The motor drive board in a robot joint loses up to 13 W and hangs in still air. Lead that heat into the cast housing, and keep the board within 40 K of it.

Datum: the midpoint between two M4 threads, 30 mm apart across, in a milled ledge of the casting. The seat is 12 mm deep (x ±6) and 54 mm across, and its thread is 8 mm long. The board's underside lies 54 mm above it, and its edge begins at x 34, so the board doesn't cover the threads. The hot parts cover x 55 to 71 mm and 44 mm across. A soft insulating pad, 4 mm thick when squeezed, goes under them; it takes about 0.95 K/W and the ledge joint 0.3. Plug pins stick out under the board near x 50.

An encoder head below the hot parts reaches up to 13 mm under the board, and a turning collar begins at x 76. Screws go in from above before the board is fitted. 600 a year.

Between the pad and the encoder head there is a slot 9 mm high, so the heat must run sideways and then down. An L does that in one piece, sawn 50 mm wide from extruded 6063-T6 angle, which conducts at about 200 W/m K.

Both legs are 8 mm thick, which leaves 1 mm over the encoder head. The upper leg is 75 mm long and ends flush with the hot parts, 5 mm before the collar. The other leg is 50 mm high, so its top lies 4 mm under the board and clears the pins.

Angle as extruded doesn't hold that 1 mm: legs 1° out of square, which is usual, put the tip 1.2 mm off. So take angle with a longer second leg, lay the upper leg's top face on the machine table, and mill the other leg's end to 50 mm, parallel within 0.03 mm over its 8 mm. The tip then stays within 0.3 mm. Drill the holes in the same setting.

The path is about 110 mm long: 0.11 / (200 x 0.0004) = 1.4 K/W. With pad and ledge that makes 2.65 K/W, or 34 K at 13 W.

Two 4.5 mm holes run the full 50 mm down through the short leg. Long M4 screws press its end face onto the ledge. The metal stays bare, because a coat would insulate it.

The part in CadQuery (millimetres):

```python
"""Heat bridge. Its long leg lies under the board; its short leg stands on the ledge, on thermal paste.

It is drawn upside down: y runs down from the long leg's top face, and z across. The brief's datum lies at (4, 50, 0).
"""

import cadquery as cq

CLEAR = {2: 2.4, 2.5: 2.9, 3: 3.4, 4: 4.5, 5: 5.5, 6: 6.6, 8: 9, 10: 11, 12: 13.5}
SINK_L, SINK_H, SINK_T, SINK_W = 75, 50, 8, 50  # an aluminium angle leads the heat of each large board into the casting
SINK_SCREW_Y = 15

angle = (
    cq.Workplane("XY")
    .polyline([(0, 0), (SINK_L, 0), (SINK_L, SINK_T), (SINK_T, SINK_T), (SINK_T, SINK_H), (0, SINK_H)])
    .close()
    .extrude(SINK_W / 2, both=True)
    .faces("<Y")
    .workplane(origin=(0, 0, 0))
    .pushPoints([(SINK_T / 2, side * SINK_SCREW_Y) for side in (-1, 1)])
    .hole(CLEAR[4])
)

result = angle
```
